Two wooden wings on a toy duck swing together on one hidden pin, and you are designing that pin. Work from the body's mid-plane.

The body is 22 mm thick, with a 6.5 mm bore. On each side there is a washer, 1 mm thick with a 6.4 mm hole, and then a wing whose inner face should stand 12.5 mm from the mid-plane. Each wing has a blind hole, 5.9 mm wide and 11 mm deep.

The wings swing about 16° in play, and must stay in line with each other and never come off. Worst cases: 90 N outward at a wing's tip, 41 mm from the pin, or the two tips forced opposite ways with the same 90 N. Assembly is at a bench, without measuring. The toy is wiped with a damp cloth. We need 5,000 a year.

A pull at the tip bends the pin with 90 x 41 = 3.7 N m, or 174 MPa at 6 mm diameter. A beech pin would break at about 110, so it is C45 steel wire, cold-formed and zinc plated against damp.

It is 47 mm long and touches the bottom of both wing holes. That alone sets the wings' inner faces 25 mm apart, with 1 mm of side play.

The middle is smooth, to turn in the body. The ends are knurled to 6.2 mm, which passes the washer and the bore but bites in the 5.9 mm holes. Two ring grooves at each end, 1 mm wide and 0.3 mm deep, let polyurethane glue key in and hold the pin lengthwise. A 0.5 mm chamfer starts it in the hole.

Forcing the tips opposite ways loads the wood at the knurl with nearly 8 MPa, close to the 10 or so at which beech shears. Test samples.

The part in OpenSCAD (millimetres):

```openscad
// Wing pin.

$fn = 96;

BODY_T = 22;
END_PLAY = 0.5;  // at each washer, when the pin is pressed to the bottom of both wing holes
LEAD_IN = 0.5;
PIN_D = 6;
GROOVE_W = 1;
GROOVE_DEPTH = 0.3;
GROOVES_AT = [2.5, 5];  // from each end
PIN_SEAT = 11;
WASHER_T = 1;
INNER_Y = BODY_T / 2 + WASHER_T + END_PLAY;  // inner faces of the wings, from the body's mid-plane

function grooves(seat) =
    [for (side = SIDES, at = GROOVES_AT) side * (INNER_Y + seat - at)];

SIDES = [-1, 1];
d = PIN_D;
seat = PIN_SEAT;

module rod() {
    r = d / 2;
    end = INNER_Y + seat;
    // the knurl is drawn plain
    rotate_extrude()
        polygon([
            [0, -end],
            [r - LEAD_IN, -end],
            [r, -end + LEAD_IN],
            [r, end - LEAD_IN],
            [r - LEAD_IN, end],
            [0, end]
        ]);
}

module ring() {
    rotate_extrude()
        translate([d / 2 - GROOVE_DEPTH, -GROOVE_W / 2])
            square([d / 2 + GROOVE_DEPTH, GROOVE_W]);
}

difference() {
    rod();
    for (z = grooves(seat))
        translate([0, 0, z])
            ring();
}
```
